Insulation for the side of a chiller's coolant tank. The liquid inside may be at −40 °C in a 20 °C room, and every watt that leaks in is lost to the user.

Measured from the tank's underside:
- The tank is 140 mm across and 111 mm high, smooth stainless steel.
- It stands 13 mm above a shelf. An insulating disc fills that gap, and another, 13 mm thick, lies on the roof. Both are 136.5 mm across.
- A stub of 8 mm outside diameter sticks out of the wall, 10.5 mm up.
- The case's walls are 198 mm apart, with the tank midway. The lid's underside is at 133.5 mm.

Moist room air surrounds it, so vapour must not get through to the steel. It is fitted after the tank is welded. Quantity: 600 a year.

I choose closed-cell foam, because open cells would take in moisture and freeze. It is cut from 13 mm sheet as a strip, then wrapped round the tank and glued at one seam and to the edges of both discs.

At 13 mm the foam resists about 0.37 m²K/W and the air film 0.125. With 60 K across them, some 120 W/m² comes in, about 8 W over the jacket. The outside settles near 5 °C, so it will still sweat in a humid room; what drips off has to be caught below. The jacket is 162.5 mm across as cut, which leaves about 16 mm to each wall once it is fitted.

The bore is 136.5 mm, 2.5% under the tank's diameter, so the foam pulls tight against the steel. The height is 137 mm. It runs from the shelf to the top of the upper disc and covers the edges of both discs. These are no wider than the bore, so the foam doesn't pull tight on them; the glue there has to run all the way round, or vapour gets past the discs to the steel.

A 9.2 mm hole passes the stub; the 0.6 mm left round it has to be filled with glue to keep vapour out. The seam lies on the opposite side.

CAD program (CadQuery, mm):

```python
"""Tank jacket. z = 0 is its lower edge, on the shelf, 13 mm below the tank's underside; the stub points to -Y."""

import cadquery as cq

PLATE = 1.5
FOAM, GRIP = 13, 0.975  # foam is cut a little under the size that it goes round
TANK_D = 140
TANK_H = 108
SIGHT_Z = 9
JACKET_BORE, JACKET_H, JACKET_HOLE, JACKET_HOLE_Z = TANK_D * GRIP, TANK_H + 2 * (PLATE + FOAM), 9.2, SIGHT_Z + PLATE + FOAM

bore = JACKET_BORE
t = FOAM
height = JACKET_H
hole_d = JACKET_HOLE
hole_z = JACKET_HOLE_Z

jacket = cq.Workplane("XY").circle(bore / 2 + t).circle(bore / 2).extrude(height)

# rolling narrows a hole inside and widens it outside
r_in, r_out = bore / 2 - 1, bore / 2 + t + 1
hole = (
    cq.Workplane("XZ", origin=(0, 0, hole_z))
    .workplane(offset=r_in)
    .ellipse(hole_d * r_in / (bore + t), hole_d / 2)
    .workplane(offset=r_out - r_in)
    .ellipse(hole_d * r_out / (bore + t), hole_d / 2)
    .loft(combine=False)
)

result = jacket.cut(hole)
```
